- Sits between the two taper roller bearings of a robot arm's pivot and sets their preload.
- Datum: the pivot's middle plane. The inner rings, 40 mm bore, have their facing ends at ±14 mm.
- Between the bearings the housing's bore is 68 mm. Grease enters it through a hole in the middle plane.
- Two 40 mm journals come in from the ends after the bearings are in, and stop 8 mm from the middle. Their tips have a 1 mm chamfer. Until then nothing else holds the piece in line.
- An M16 bolt of class 12.9 runs through the middle and draws the journals together. The piece takes all its pull: at most 157 mm² x 970 MPa = 152 kN.
- Each pivot's bearings differ slightly in width.
- Four per robot, 600 a year.

This is a stiff ring whose length matters most. It is turned from C45, and its ends are ground to the length that gives each pair of bearings its preload, 28 mm nominal.

- The body is 50 mm outside with a 40.2 mm bore. Inside the 0.8 mm chamfers each end face keeps 591 mm², so the bolt's full 152 kN gives 257 MPa, which C45 bears.
- Two collars of 67 mm lie in the 68 mm housing bore and hold the spacer within 0.5 mm of centre. The chamfers on journal and bore then guide the journals in.
- The collars end 2 mm short of the bearings, so they touch neither cage nor outer ring.
- Between them a groove, 10 mm wide and 60 mm across, faces the grease hole and leads the grease all round.

The model, in build123d:

```python
"""Pivot spacer. Bears the tie bolt's pull; it is ground to the length that gives its pair of bearings their preload. Its collars keep it in line until the journals are in."""

from build123d import *

LEAD_IN = 0.8
PIVOT_BEARING = (40, 80, 32, 32, 25, 9.5, 17, 12, -128.4, 146.6)  # third and fourth: its width in all and its inner ring's width; it bears 132 kN at rest, and gets 66 kN at most
PIVOT_SHOULDER = 14
PIVOT_BORE = 68
SPACER, SPACER_BORE, SPACER_HALF = 50, 40.2, PIVOT_SHOULDER + PIVOT_BEARING[2] - PIVOT_BEARING[3]
SPACER_COLLAR, SPACER_COLLAR_HALF, SPACER_GROOVE = PIVOT_BORE - 1, 12, (PIVOT_BORE - 8, -5, 5)


def step(d, low, high, mode=Mode.ADD):
    """Adds a round step about z to the part that is being built."""
    with Locations((0, 0, (low + high) / 2)):
        Cylinder(d / 2, abs(high - low), mode=mode)


def bore(d, low, high):
    step(d, low, high, Mode.SUBTRACT)


def rims(builder, *circles):
    """The round edges about z of these (diameter, z)."""
    return [e for e in builder.edges().filter_by(GeomType.CIRCLE) if any(abs(2 * e.radius - d) < 0.2 and (e.arc_center - Vector(0, 0, z)).length < 0.01 for d, z in circles)]


with BuildPart() as spacer:
    step(SPACER, -SPACER_HALF, SPACER_HALF)
    step(SPACER_GROOVE[0], *SPACER_GROOVE[1:])  # spreads the grease
    for way in (1, -1):
        step(SPACER_COLLAR, way * SPACER_GROOVE[2], way * SPACER_COLLAR_HALF)
    bore(SPACER_BORE, -SPACER_HALF, SPACER_HALF)
    chamfer(rims(spacer, (SPACER_BORE, -SPACER_HALF), (SPACER_BORE, SPACER_HALF), (SPACER_COLLAR, -SPACER_COLLAR_HALF), (SPACER_COLLAR, SPACER_COLLAR_HALF)), LEAD_IN)

result = spacer.part
```
